- The owner turns this by hand, often in gloves, to set a mower's cutting height: five clicks, 60 degrees apart, under 1 N m.
- Datum: top of the seal's boss on the chassis lid, on the dial's axis; z up, mm.
- Spindle: hexagon, 16 across flats at z 1, narrowing 0.55 degrees a side to its end at z 17. It has a cross hole for a 2.9 screw at z 10, square to one flat; at the middle height the hole opens toward the mower's tail. The hexagon rises from a round shoulder, 19 in diameter at z 1, on which the dial sits.
- Seal's boss: a ring from 30 to 35.4 in diameter, at z 0. It may carry weight, but must not rub in use.
- Well in the outer cover: 84 in diameter, its edge climbing from about z 6 toward the mower's nose to z 16 toward its tail. Five ticks round it, 60 degrees apart, mark the heights, the middle one toward the tail. The cover is fitted after the dial. In a bump the cover shifts 2.5 any way.
- Someone may lean on it with 200 N.
- Sun and rain all season.

At 76 mm across, the dial stays 4 mm from the well, more than the cover's 2.5 mm shift. It rises 23 mm above the boss, which leaves about 12 mm to grip above the cover at the sides, 17 mm toward the nose and 7 mm toward the tail. Four scoops shape that part into lobes that a gloved hand can turn.

A groove in the top of the lobe over the screw's window points to the cover's ticks. Without it the four lobes look alike from above, so the five settings give only three different views, and the owner can't read the height. The groove is 2 mm wide and 0.6 mm deep, from 25 to 35 mm off the axis. Its floor follows the top, which falls 0.6 mm toward the lobe's edge, where a level groove would run out to nothing; 1.7 mm of wall stays under it. The spindle's hole takes the screw from that side only, so the groove can't be fitted facing the wrong tick.

Torque goes through a hexagonal socket with 0.1 mm of play on each flat and the same taper as the spindle. One screw from the side holds the dial, driven through a 7 mm window before the cover goes on, so nothing opens upward to the rain.

The foot sits on the spindle's shoulder, 1 mm above the boss. If the spindle gives that much under a heavy lean, an inner ring, 35.4 mm outside and 1.5 mm thick, lands there and takes the rest; even 200 N on its 160 mm² is only 1.3 MPa.

ASA holds its colour in the sun. The shell is 2.2 mm thick, 2.6 mm in the scoops' sloping walls and 3 mm in the bevel round the lobes' top, and a slide forms window and screw hole.

The part in FreeCAD (millimetres):

```python
"""Height dial. The brief's datum, the top of the seal's boss, lies at z 197 here; at the middle height +x points to the mower's tail."""

import math
import FreeCAD as App
import Part
from FreeCAD import Vector

DRAFT, SLIGHT = (math.tan(math.radians(angle)) for angle in (1, 0.55))  # mould draft on walls; on ribs, bosses and bores
CLEAR = {2.2: 2.5, 2.9: 3.3, 3.5: 3.9, 4.2: 4.7}
DIAL_D, DIAL_FOOT, DIAL_TOP, DIAL_WALL, DIAL_LOBES, DIAL_SCOOP_Z, DIAL_SCREW_Z = 76, 198, 220, 2.2, 4, 208, 207
SPINDLE_HEX = 16
SEAL_BOSS_D = 35.4
POINTER_X, POINTER_L, POINTER_W, POINTER_DEEP = 30, 10, 2, 0.6


def polar(r, degrees, x=0.0, y=0.0):
    return x + r * math.cos(math.radians(degrees)), y + r * math.sin(math.radians(degrees))


def oblong(length, width, r, x, z):
    """The outline of a rounded rectangle, centred on (x, 0) at height z."""
    arcs = []
    for a, b, start in ((-1, -1, 180), (1, -1, 270), (1, 1, 0), (-1, 1, 90)):
        cx, cy = x + a * (length / 2 - r), b * (width / 2 - r)
        arcs.append([Vector(*polar(r, start + turn, cx, cy), z) for turn in (0, 45, 90)])
    edges = []
    for k, arc in enumerate(arcs):
        edges.append(Part.Arc(*arc).toShape())
        edges.append(Part.LineSegment(arc[2], arcs[(k + 1) % 4][0]).toShape())
    return Part.Wire(edges)


def peg(d, z0, z1, x=0, draft=DRAFT):
    """A round boss or hole, d across at z0, that narrows by draft toward z1."""
    return Part.makeCone(d / 2, d / 2 - draft * (z1 - z0), z1 - z0, Vector(x, 0, z0))


def edges_at(shape, z):
    return [e for e in shape.Edges if all(abs(p.z - z) < 0.001 for p in e.discretize(3))]


def dial_body(depth):
    """Four lobes with a scoop between each two."""
    r, top = DIAL_D / 2 - depth, DIAL_TOP - depth
    profile = [(0, DIAL_FOOT - depth), (r, DIAL_FOOT - depth), (r - 0.6, top - 3), (r - 4.5, top - 0.6), (r - 14, top), (0, top)]
    points = [Vector(x, 0, z) for x, z in profile]
    solid = Part.Face(Part.makePolygon(points + points[:1])).revolve(Vector(0, 0, 0), Vector(0, 0, 1), 360)
    scoop = peg(40 + 2 * depth, DIAL_SCOOP_Z - depth, DIAL_TOP + 2, 47, -0.2)
    scoops = [scoop.rotated(Vector(0, 0, 0), Vector(0, 0, 1), (k + 0.5) * 360 / DIAL_LOBES) for k in range(DIAL_LOBES)]
    return solid.cut(scoops)


def hexagon(flats, z):
    points = [Vector(*polar(flats / math.sqrt(3), 30 + 60 * k), z) for k in range(6)]
    return Part.makePolygon(points + points[:1])


def hex_prism(flats, z0, z1, draft):
    """A hexagon raised from z0 to z1; each side moves in by draft for each mm on the way."""
    return Part.makeLoft([hexagon(flats, z0), hexagon(flats - 2 * draft * (z1 - z0), z1)], True, True)


def dial_room():
    room = dial_body(DIAL_WALL)
    ledges = [e for e in edges_at(room, DIAL_SCOOP_Z - DIAL_WALL) if e.Curve.Radius > DIAL_D / 2 - 2 * DIAL_WALL]
    corners = [e for e in room.Edges if isinstance(e.Curve, Part.BSplineCurve)]
    return room.makeFillet(DIAL_WALL / 2, ledges + corners)


ceiling = DIAL_TOP - DIAL_WALL
dial = dial_body(0).cut(dial_room())

# socket for the spindle, and a ring that lands on the seal's boss when the dial is leant on
ring = peg(SEAL_BOSS_D, DIAL_FOOT, DIAL_TOP - 1, draft=-DRAFT).cut(peg(SEAL_BOSS_D - 3, DIAL_FOOT, DIAL_TOP - 1))
dial = dial.fuse(ring)
dial = dial.fuse(hex_prism(SPINDLE_HEX + 5, DIAL_FOOT, DIAL_TOP - 1, -SLIGHT))
dial = dial.cut(hex_prism(SPINDLE_HEX + 0.2, DIAL_FOOT, ceiling, SLIGHT))
roots = []
for e in edges_at(dial, ceiling):
    middle = e.discretize(3)[1]
    if math.hypot(middle.x, middle.y) < SEAL_BOSS_D / 2 + 1:
        roots.append(e)
dial = dial.makeFillet(DIAL_WALL / 2, roots)

# screw from the rear
window_x = SPINDLE_HEX / 2 + 2.5
window = Part.makeBox(DIAL_D / 2 + 1 - window_x, 7, 7, Vector(window_x, -3.5, DIAL_SCREW_Z - 3.5))
window = window.makeFillet(0.8, [e for e in window.Edges if e.Length > 7.1])
screw = Part.makeCylinder(CLEAR[2.9] / 2, 8, Vector(6, 0, DIAL_SCREW_Z), Vector(1, 0, 0))
dial = dial.cut(window).cut(screw)

# pointer for the cover's ticks, on the lobe over the screw's window; its floor follows the sloping top
inset = 3 * DRAFT
pointer = Part.makeLoft([
    oblong(POINTER_L, POINTER_W, 0.5, POINTER_X, DIAL_TOP),
    oblong(POINTER_L - 2 * inset, POINTER_W - 2 * inset, 0.5 - inset, POINTER_X, DIAL_TOP - 3),
], True, True)
pointer = pointer.cut(dial_body(0).translated(Vector(0, 0, -POINTER_DEEP)))
dial = dial.cut(pointer)

result = dial
Part.show(result)
```
